- Fixed stop at the right tip of a wafer robot's fork. A pusher presses the wafer against it; it must centre the wafer, carry its edge and keep it from lifting.
- Datum: outer front corner of the tine, on its top face; x forward, y toward the fork's middle, z up.
- Wafer when held: radius 150, 0.775 thick, centre (-146, 75), underside at z 1.25. Contact at (-12.4, 6.9). It arrives up to 4 mm further back.
- Tine: alumina ceramic, an insulator, 1.2 thick; corner radius 3. Two threaded M1.6 inserts, 3.2 across, stand 0.5 proud at (-4.5, 10) and (-9, 4.5).
- An optical head begins at y 15.5.
- Height limit: z 2.3, for the wafer above: tine and finger together must stay under 3.5.
- Loads: 5 N of grip, 24 N in a knock.
- Wafers up to 80 °C; charge must drain. The wafer also lies on two dissipative supports at the rear, which are earthed through the hand. 300 a year.

The finger touches hot silicon and mustn't charge it, so it is milled from static-dissipative PEEK. It has no earth of its own, as the tine is ceramic: charge drains through the wafer into the rear supports, and an empty finger keeps its charge until the next wafer lies on it.

It is 13 mm wide, which leaves 2.5 mm to the optical head, and 2.25 mm high, just above the wafer's top at 2.03 mm.

The inner side is a 3° ramp that starts 6 mm inside the wafer's edge. A wafer lying 4 mm back is still 2.4 mm onto it. Only the edge touches, and the pusher slides the wafer along the ramp to the wall.

The wall stands at 82° to the ramp and so leans about 11° over the wafer. With 5 N of grip it presses the edge down with 5 x tan 11° = 1 N, three times the weight the finger carries.

Underneath, two bores of 3.25 x 0.55 mm fit over the inserts, which take the side load. The screws are countersunk to lie 0.05 mm under the top, and 0.75 mm of plastic remains between sink and bore.

The model, in CadQuery:

```python
"""Right finger."""

from math import radians, tan
import cadquery as cq

CLEAR = {1.6: 1.8, 2: 2.2, 2.5: 2.9, 3: 3.4, 4: 4.5}
SINK_D = {1.6: 3.6, 2: 4.5, 2.5: 5.5, 3: 6.7}  # where a head's cone meets the plane of its top: ISO 15065 for ISO 7046
BOND = 0.05  # play of the bores over the inserts, across and in depth
WAFER_R, WAFER_T = 150, 0.775
WAFER_X = 270  # its centre when gripped; this and TIP_X count from the robot's wrist axis
SEAT = 9  # level of the blade's underside at its root
BLADE_T = 2.5  # at its root; it thins from below to the tine's 1.2 under the finger
BLADE_TOP = SEAT + BLADE_T
TIP_X = 416
TIP_R = 3
TINE_OUT = 75
RAMP_SLOPE = 3  # degrees
WAFER_Z = BLADE_TOP + 1.25  # sag takes 0.33 of this at rest and 0.66 on a lift of 1 g, a film on the blade 0.1; the rest is for bow and warp
FINGER_ANGLE = 27
FINGER_W, FINGER_H, FINGER_RAMP, FINGER_R = 13, 2.25, 6, 1
FINGER_WALL = 82  # degrees from the ramp: it leans over the wafer's edge and holds it down
FINGER_SCREW = 1.6
FINGER_SCREW_SUNK = 0.05
FINGER_HOLES = ((-4.5, -10), (-9, -4.5))  # from the left tip's outer corner
INSERT_D = 3.2
INSERT_PROUD = 0.5
INSERT_HOLE_D = INSERT_D + BOND
INSERT_SEAT_DEPTH = INSERT_PROUD + BOND
FINGER_AT = (TIP_X, TINE_OUT, BLADE_TOP)


def ramp_section(angle, origin):
    """The upright plane across the ramp of a piece that stands at origin: the ramp passes under the gripped wafer's edge at that angle, and the plane's x runs up the slope."""
    return cq.Plane(
        cq.Location(cq.Vector(WAFER_X, 0, WAFER_Z) - cq.Vector(*origin))
        * cq.Location((0, 0, 0), (0, 0, 1), angle)
        * cq.Location((WAFER_R, 0, 0), (0, 1, 0), -RAMP_SLOPE)
        * cq.Location((0, 0, 0), (1, 0, 0), 90)
    )


WALL_FOOT = WAFER_T / 2 * (1 / tan(radians(FINGER_WALL / 2)) - 1)  # up the ramp from there, for the wall to touch the wafer's round edge


def finger_blank():
    inside = (
        cq.Workplane("XY", origin=(WAFER_X - TIP_X, -TINE_OUT, 0))
        .transformed(rotate=(0, 0, FINGER_ANGLE))
        .rect(2 * (WAFER_R - FINGER_RAMP), WAFER_R)
        .extrude(FINGER_H)
    )
    return (
        cq.Workplane("XY", origin=(-3 * FINGER_W, -FINGER_W, 0))
        .rect(3 * FINGER_W, FINGER_W, centered=False)
        .extrude(FINGER_H)
        .edges("|Z and >X")
        .fillet(TIP_R)
        .cut(inside)
        .edges("|Z")
        .sort(lambda edge: edge.Center().x)[:2]
        .fillet(FINGER_R)
    )


def make_left_finger():
    high = 2 * FINGER_H
    above_ramp = (
        cq.Workplane(ramp_section(FINGER_ANGLE, FINGER_AT))
        .polyline([(-2 * FINGER_RAMP, 0), (WALL_FOOT, 0), (WALL_FOOT - high / tan(radians(FINGER_WALL)), high), (-2 * FINGER_RAMP, high)])
        .close()
        .extrude(2 * FINGER_W, both=True)
    )
    return (
        finger_blank()
        .cut(above_ramp)
        .copyWorkplane(cq.Workplane("XY", origin=(0, 0, FINGER_H)))
        .pushPoints(FINGER_HOLES)
        .cskHole(CLEAR[FINGER_SCREW], SINK_D[FINGER_SCREW] + 2 * FINGER_SCREW_SUNK, 90)
        .copyWorkplane(cq.Workplane("XY"))
        .pushPoints(FINGER_HOLES)
        .circle(INSERT_HOLE_D / 2)
        .cutBlind(INSERT_SEAT_DEPTH)
    )


result = make_left_finger().mirror("XZ")
```
